Behind a robot's column this cover encloses a circuit board and its leads, and it has to come off without unplugging anything. Heights are from the base plate's top. The column's flat rear face has an opening 132 mm wide and 170 mm high, starting at the base. The base plate reaches 65 mm behind that face. Four M3 posts end 35.6 mm behind that face, at ±39 mm from the middle and at heights of 70 and 156 mm. A fixed socket panel, 126 mm wide and 62 mm high, stands 35.2 mm behind the face; its eight fittings (connectors, a button and an air union), with hexagons 18 mm across flats, lie at ±13 and ±39 mm, at heights of 16 and 42 mm. Make 300 a year for a dry laboratory.

The connectors stay on their own panel, so the cover only has to pass round them. I cut it from one 1.52 mm sheet of 5052 aluminium, fold it and paint it.

It is 136 mm wide and 172 mm high, 2 mm beyond the column's opening at each side and at the top, and its side edges meet the column's face. The back bears on the four posts and has 3.4 mm holes for their screws.

A notch of 108 x 56 mm, open at the bottom, clears the corners of the hexagons by at least 3.6 mm, however they are turned. The socket panel closes it from inside with 9 mm of overlap at each side and 6 mm on top.

The top flap and the sides end 1 mm short of each other's bends. That leaves a slot about 3.6 mm wide along the whole of each upper side edge, too narrow for a finger, but the box needs no welding.

The part in build123d (millimetres):

```python
"""Rear box. x = 0 is the inside of its back, 35.6 mm behind the column's face, and +x points away from the column; z = 0 is the base plate's top."""

from build123d import *

UP = (0, 0, 1)
BACK = (1, 0, 0)
UNDER = (Align.CENTER, Align.CENTER, Align.MAX)
CLEAR = {2.5: 2.9, 3: 3.4, 4: 4.5, 5: 5.5, 6: 6.6}  # ISO 273, medium
SHEET = 1.52
BOARD_T = 1.6


def spots(points, way):
    """Places on a face that looks toward way."""
    return [Location(Plane(origin=point, z_dir=way)) for point in points]


def both(*values):
    return [side * value for value in values for side in (1, -1)]


BASE_T = 12
COLUMN_W = 170
FACE = COLUMN_W / 2
BOX_W, BOX_H, BOX_POST = 136, 172, 35
BOX_NOTCH = (108, 56)
SPINE_BACK = 78
POWER_PITCH = (78, 86)
POWER_Z = 125
BOARD_POST = 6
BOX_X = SPINE_BACK + BOARD_POST + BOARD_T + BOX_POST  # inside of the rear box's back
BOX_D = BOX_X - FACE
BOX_BOLTS = spots([(SHEET, y, POWER_Z - BASE_T + z) for y in both(POWER_PITCH[0] / 2) for z in both(POWER_PITCH[1] / 2)], BACK)


def drilled(places, d, depth):
    with Locations(*places):
        Cylinder(d / 2, depth, align=UNDER, mode=Mode.SUBTRACT)


def slab(xs, ys, zs, mode=Mode.ADD):
    with Locations((min(xs), min(ys), min(zs))):
        Box(max(xs) - min(xs), max(ys) - min(ys), max(zs) - min(zs), align=Align.MIN, mode=mode)


def folded(points, r):
    """The section of a sheet whose outside runs through points, bent to the inner radius r; the sheet lies to the left."""
    with BuildSketch() as section:
        with BuildLine():
            FilletPolyline(*points, radius=r + SHEET)
            offset(amount=SHEET, side=Side.LEFT)
        make_face()
    return section.sketch


BOX_SIDE_H = BOX_H - 2 * SHEET - 1
BOX_TOP_W = BOX_W - 4 * SHEET - 2

half = BOX_W / 2
with BuildPart() as box:
    extrude(folded([(-BOX_D, -half), (SHEET, -half), (SHEET, half), (-BOX_D, half)], SHEET), amount=BOX_SIDE_H, dir=UP)
    extrude(Plane.XZ * folded([(SHEET, BOX_SIDE_H), (SHEET, BOX_H), (-BOX_D, BOX_H)], SHEET), amount=BOX_TOP_W / 2, both=True)
    slab((0, SHEET), both(BOX_NOTCH[0] / 2), (0, BOX_NOTCH[1]), Mode.SUBTRACT)  # round the sockets
    drilled(BOX_BOLTS, CLEAR[3], SHEET)

result = box.part
```
